A cable socket has to sit on the side of a steel post in an indoor therapy machine. This part gives it a firm seat.

- Post: square mild steel tube, 80 mm wide, 4 mm wall, outside corner radius 8, so its flat is 64 mm wide.
- Socket: flange 94 × 44 × 5 mm, long side level, centred on the post's face. Its two M5 × 12 screws lie 41 mm to the left and right of the centre.
- The screws go in from the front. Nobody can reach behind them with a nut.
- Load: someone pulling on the cable, taken as 200 N in any direction.
- Dry room, wiped with damp cloths. The post is painted.
- Five a year.

The screws are 82 mm apart, but the post's flat is only 64 wide, so they cannot go into the post itself. A plate wider than the post solves that. I make it 100 × 50, which leaves 3 mm round the socket's flange and room for a weld to the post.

It is laser cut from 8 mm mild steel, which welds to the post and takes the same powder coat. The screws reach 12 − 5 = 7 mm into the plate, so the M5 threads hold over almost nine turns and no tip stands out behind. At 200 N neither threads nor plate are near their limits. The corners are rounded to 5 mm, because people walk past.

The model, in build123d:

```python
"""Socket pad."""

from build123d import *

SOCKET_SCREWS = (-41, 41)
SOCKET_PAD = (100, 50, 8)


def discs(spots, d, mode=Mode.ADD):
    with Locations(*spots):
        Circle(d / 2, mode=mode)


def holes(spots, d):
    discs(spots, d, Mode.SUBTRACT)


size = SOCKET_PAD
r = 5
spots = [(u, 0) for u in SOCKET_SCREWS]
d = 5

with BuildPart() as p:
    with BuildSketch():
        RectangleRounded(*size[:2], r)
        if spots:
            holes(spots, d)
    extrude(amount=size[2])

result = p.part
```
